Inside a robot's arm sits a motor whose two leads must end at the arm's outer wall, so that the outside harness can be unplugged without opening the arm. This part carries the two sockets.

- Seat: a machined round face, 96 mm across, with an opening of 67 mm in its middle and four M5 threads on a 41 mm radius.
- A rubber ring gasket, 68 mm inside, lies on the seat.
- Sockets: one screws in by M20 × 1.5, the other by M16 × 1.5. Their hexagons are 25 and 21 mm across flats.
- Plugs 27 and 21 mm in diameter go on side by side and are turned by hand.
- The wall must stay tight to IP65.
- One per robot, 400 a year.

A plain disc is enough, thick enough to be tapped, so the sockets need no nuts inside a closed arm. It is laser-cut from 6 mm S235, which gives both threads four turns.

At 96 mm the disc matches the seat, and the gasket is pressed over its full width. Four 5.5 mm holes on the 41 mm radius take the M5 screws.

The M20 thread lies 15 mm to one side of the middle and the M16 thread 19 mm to the other. At 34 mm apart the plugs have 10 mm between them for fingers, and the hexagons clear each other even corner to corner. Both threads stay inside the 67 mm opening, so the sockets' tails pass through the wall. The disc is tumbled and powder-coated, with both threads plugged, since a coat of 0.08 mm on their flanks would keep the sockets from screwing in.

The model, in OpenSCAD:

```openscad
// Socket plate.

$fn = 192;

CLEARANCE_M5 = 5.5;
SOCKET_PLATE_D = 96;
SOCKET_PLATE_T = 6;
A6_SOCKETS = [[20, 15], [16, -19]];  // thread in the plate, x
eps = 0.5;

function polar(r, angle) = [r * cos(angle), r * sin(angle)];

// Evenly spaced places; they straddle the x axis.
function ring(r, count) = [for (k = [0 : count - 1]) polar(r, 180 / count + 360 * k / count)];

SOCKET_PLATE_SPOTS = ring(41, 4);

module through_hole(d, x, y = 0) {
    translate([x, y, -eps])
        cylinder(d = d, h = SOCKET_PLATE_T + 2 * eps);
}

difference() {
    cylinder(d = SOCKET_PLATE_D, h = SOCKET_PLATE_T);

    for (p = SOCKET_PLATE_SPOTS)
        through_hole(CLEARANCE_M5, p[0], p[1]);

    for (s = A6_SOCKETS)
        through_hole(s[0], s[1]);
}
```
